The front end of an electronics tray needs a support that steadies it in its tube and carries computer, interface board, camera and fan. The air inside may reach 50 °C. One a year.

Datum: the tray's front face, x forward, y to port, z up, from the tube's axis.
- Tube bore: 138 to 140.6 mm, as delivered.
- Tray: M4 studs at y = 0, z = -4 and 18.
- Computer, upright to starboard, facing inward: holes on 58 x 49 mm, centred at x = 67.5, z = -3. Its plugs point rearward.
- Interface board, level, above the computer: holes on 64 x 42 mm, centred at x = 52, y = -10.
- Camera bracket: hangs from a face at z = 23, two screws at x = 85, y = ±8.
- Fan: 40 mm, centred at y = 5, z = -38, holes on 32 mm.
- The window's ring begins at x = 107, bore 124 mm.

Wires pass from the tray to every board.

Ring, wall and shelf in one print save brackets and screws. PETG stands the 50 °C, where PLA would be near softening.

The ring is 136.5 mm across, so it enters even the tightest tube. Three felt pads, sunk 1 mm into its rim, bring it to 140.5 mm and take up the stray of any narrower bore. In the widest tube, of 140.6 mm, they leave 0.1 mm of play, so there the ring as drawn does not steady the tray: a layer of 0.15 mm PVC tape must go under each pad, which brings it to 140.8 mm. The rim is 14 mm long, so that the pads have a full seat.

The part is printed on its rear face. A 4 mm wall for the computer and a 4 mm shelf for the board rise from the 5 mm plate and meet along one edge, so each braces the other. The wall ends at x = 103, short of the window's ring. Under the shelf a ramp leads to the camera's seat and prints without support.

Boards stand on 3 mm conical bosses with pilot holes for small thread-forming screws. The plate is open above the shelf for wires, and has a window behind the computer for its plugs and a 37.4 mm hole for the fan.

The model, in CadQuery:

```python
"""Bulkhead. A ring that steadies the tray in the tube, with the computer's wall and the board's shelf. x, y and z here are the brief's y, z and x. The constants give places along the tube from a point 55 mm behind the tray's front face; front() takes this off."""

import math
import cadquery as cq

M4_CLEAR = 4.5
PILOT = 2.3
SMALL_PILOT = 1.7
TOE_STUDS = [(0, z) for z in (-4, 18)]
BULKHEAD_X, BULKHEAD_T, BULKHEAD_D, BULKHEAD_RIM = 55, 5, 136.5, (4, 14)
PAD_S, PAD_T, PAD_SINK, PAD_ANGLES = 12, 3, 1, (90, 210, 330)  # felt takes up the stray of the tube's bore
WALL_Y, WALL_Z, WALL_FRONT = (-48, -44), -40, 158
SHELF_Z, SHELF_Y, SHELF_FRONT, BOSS_H = (26, 30), 18, 146, 3
PI_HOLES = (58, 49)
PI_AT = (122.5, -3)
BOARD_HOLES = (64, 42)
BOARD_AT = (107, -10)
CAMERA_X = 128
CAMERA_W = 30
CAMERA_SEAT_Z = 23
CAMERA_SCREWS = [(CAMERA_X + 12, y) for y in (-8, 8)]
FAN_AT = (5, -38)
FAN_S = 40
FAN_P = 32
FAN_BORE = 37.4
FAN_X = BULKHEAD_X + BULKHEAD_T + 2


def block(xs, ys, zs):
    """A box between two values on each axis."""
    size = [b - a for a, b in (xs, ys, zs)]
    return cq.Workplane().box(*size, centered=False).translate((xs[0], ys[0], zs[0]))


def section(*points):
    """The half section, as (radius, z), of a turned shape."""
    return cq.Workplane("XZ").polyline(points).close()


def span(middle, width):
    return middle - width / 2, middle + width / 2


def corners(pitch, middle=(0, 0)):
    return [(u, v) for u in span(middle[0], pitch[0]) for v in span(middle[1], pitch[1])]


FAN_SCREWS = corners((FAN_P, FAN_P), FAN_AT)[::3]
PAD_R = BULKHEAD_D / 2 - PAD_SINK
PAD_ARC = math.degrees(PAD_S / PAD_R)

front = lambda x: x - BULKHEAD_X
rim_w, rim_h = BULKHEAD_RIM

bulkhead = cq.Workplane().circle(BULKHEAD_D / 2 - rim_w).extrude(BULKHEAD_T)
# open above the shelf, for the wires
bulkhead = bulkhead.cut(block(span(0, BULKHEAD_D), (SHELF_Z[1] + 6, SHELF_Z[1] + 6 + BULKHEAD_D), (0, BULKHEAD_T)))
# for the computer's plugs
bulkhead = bulkhead.cut(block(span(WALL_Y[1] + 13, 22), span(PI_AT[1], 52), (0, BULKHEAD_T)).edges("|Z").fillet(3))
for d, spots in ((M4_CLEAR, TOE_STUDS), (3, [(y, z) for y in (30, 41, 52) for z in (-12, 12)] + [(41, -26), (41, 26)])):
    bulkhead = bulkhead.pushPoints(spots).circle(d / 2).cutBlind(BULKHEAD_T)

bulkhead = bulkhead.union(block(span(FAN_AT[0], FAN_S), span(FAN_AT[1], FAN_S), (0, front(FAN_X))).edges("|Z").fillet(4))
for d, spots in ((FAN_BORE, [FAN_AT]), (PILOT, FAN_SCREWS)):
    bulkhead = bulkhead.pushPoints(spots).circle(d / 2).cutBlind(front(FAN_X))

rim = section(
    (BULKHEAD_D / 2 - rim_w, 0),
    (BULKHEAD_D / 2, 0),
    (BULKHEAD_D / 2, rim_h - 1),
    (BULKHEAD_D / 2 - 1, rim_h),
    (BULKHEAD_D / 2 - rim_w, rim_h),
).revolve(360, (0, 0), (0, 1))
bulkhead = bulkhead.union(rim)

pad = section((PAD_R, 0), (PAD_R + PAD_T, 0), (PAD_R + PAD_T, rim_h), (PAD_R, rim_h)).revolve(PAD_ARC + 0.6, (0, 0), (0, 1))
for angle in PAD_ANGLES:
    bulkhead = bulkhead.cut(pad.rotate((0, 0, 0), (0, 0, 1), angle - PAD_ARC / 2 - 0.3))

bulkhead = bulkhead.union(block(WALL_Y, (WALL_Z, SHELF_Z[1]), (BULKHEAD_T, front(WALL_FRONT))))
bulkhead = bulkhead.union(block((WALL_Y[0], SHELF_Y), SHELF_Z, (BULKHEAD_T, front(SHELF_FRONT))))

# the camera's seat, with a ramp that prints without support
seat = (
    cq.Workplane("YZ")
    .polyline([
        (SHELF_Z[0], front(CAMERA_X) - 4),
        (SHELF_Z[0], front(SHELF_FRONT)),
        (CAMERA_SEAT_Z, front(SHELF_FRONT)),
        (CAMERA_SEAT_Z, front(CAMERA_X)),
    ])
    .close()
    .extrude(CAMERA_W / 2, both=True)
)
bulkhead = bulkhead.union(seat)

boss = cq.Solid.makeCone(2.7 + BOSS_H, 2.7, BOSS_H)
pilot = cq.Solid.makeCylinder(SMALL_PILOT / 2, BOSS_H + 4, cq.Vector(0, 0, -4))
pi_spots = cq.Workplane("YZ", origin=(WALL_Y[1], 0, 0)).pushPoints([(z, front(x)) for x, z in corners(PI_HOLES, PI_AT)])
board_spots = cq.Workplane("ZX", origin=(0, SHELF_Z[1], 0)).pushPoints([(front(x), y) for x, y in corners(BOARD_HOLES, BOARD_AT)])
for spots in (pi_spots, board_spots):
    bulkhead = bulkhead.union(spots.eachpoint(lambda loc: boss.moved(loc), True))
    bulkhead = bulkhead.cut(spots.eachpoint(lambda loc: pilot.moved(loc), True))

camera_pilots = (
    cq.Workplane("ZX", origin=(0, CAMERA_SEAT_Z, 0))
    .pushPoints([(front(x), y) for x, y in CAMERA_SCREWS])
    .circle(PILOT / 2)
    .extrude(SHELF_Z[1] - CAMERA_SEAT_Z)
)
bulkhead = bulkhead.cut(camera_pilots)

result = bulkhead
```
